- Holds the soft foam of a dinosaur's tail to the steel tube inside it, partway along the outer section, so that the foam neither slides nor twists.
- Datum: the tube's axis. The tube is 48 mm in diameter and straight here, but bent further forward, and other pieces may already sit on it.
- The foam comes as two halves. Just behind this piece they fill the tail down to the tube for 40 mm, and are glued to its flat rear face. Ahead of it they are hollow, with a wall 28 mm thick.
- The tail here is about 101 mm in outer radius, with its centre 17 mm below the tube. At least 15 mm of foam must stay outside the piece.
- Load: a 300 N push on the foam.
- Light, since the tail is swung at 40°/s.
- Yearly number: 20.

The foam needs a broad face to be glued to, square to the tube, and little else. A disc of 3 mm mild steel gives that, cut by laser and welded to the tube.

It measures 134 × 130 mm and sits 16 mm low on the tube, in the middle of the tail's hollow. The hollow reaches only about 55 mm above the tube's axis, so a disc centred on the tube would run about 10 mm into the foam's wall at the top, which has no room for it. Set low, the disc clears the wall by at least 3 mm all round, and its edge lies about 30 mm below the tail's surface. Its face offers about 8300 mm² for glue, so a 300 N push along the tail loads the joint with only 36 kPa.

A closed hole would have to be threaded on from the tube's end, past whatever is there. I cut a slot instead, 48.2 mm wide and open at the bottom, so the disc drops over the tube at its own place. The slot ends in a half round about the tube's axis, which places the disc for welding and leaves 0.2 mm of play. Two 21 mm holes stand beside the tube; the 25 mm of steel above it has no room for more.

The model, in FreeCAD:

```python
"""Handle former."""

import math
import FreeCAD as App
import Part
from FreeCAD import Vector

PLAY = 0.2
POST_D = 48
SHEET = 3
TAIL_D = POST_D
DROP = 16                                 # the disc's middle lies so far below the tube's axis, as the tail's hollow does
FORMERS = [(330, 284, 276), (830, 190, 186), (1230, 134, 130), (1760, 318, 236)]   # y, width, height
LINK_WAY = (18, -106, 60)                 # the rod's way through the root's former: place and diameter


def polar(radius, angle, z=0):
    return Vector(radius * math.cos(math.radians(angle)), radius * math.sin(math.radians(angle)), z)


def slot(between, width, middle, angle=0):
    """A sheet-thick slot, with its round ends' centres so far apart."""
    a, r = between / 2, width / 2
    outline = Part.Wire([
        Part.LineSegment(Vector(-a, -r, 0), Vector(a, -r, 0)).toShape(),
        Part.Arc(Vector(a, -r, 0), Vector(a + r, 0, 0), Vector(a, r, 0)).toShape(),
        Part.LineSegment(Vector(a, r, 0), Vector(-a, r, 0)).toShape(),
        Part.Arc(Vector(-a, r, 0), Vector(-a - r, 0, 0), Vector(-a, -r, 0)).toShape(),
    ])
    solid = Part.Face(outline).extrude(Vector(0, 0, SHEET))
    solid.rotate(Vector(0, 0, 0), Vector(0, 0, 1), angle)
    solid.translate(middle)
    return solid


k = 2

_, wide, high = FORMERS[k]
piece = slot(wide - high, high, Vector(0, -DROP, 0))
piece = piece.cut(slot(high, TAIL_D + PLAY, Vector(0, -high / 2, 0), 90))
for angle in (0, 180):
    radius = high / 4 - 22 if high < 150 else high / 8
    piece = piece.cut(Part.makeCylinder(radius, SHEET, polar(high / 4 + 10, angle) * (wide / high)))
if k == 0:
    piece = piece.cut(slot(high + 2 * LINK_WAY[1], LINK_WAY[2], Vector(LINK_WAY[0], -high / 2, 0), 90))

result = piece
Part.show(result)
```
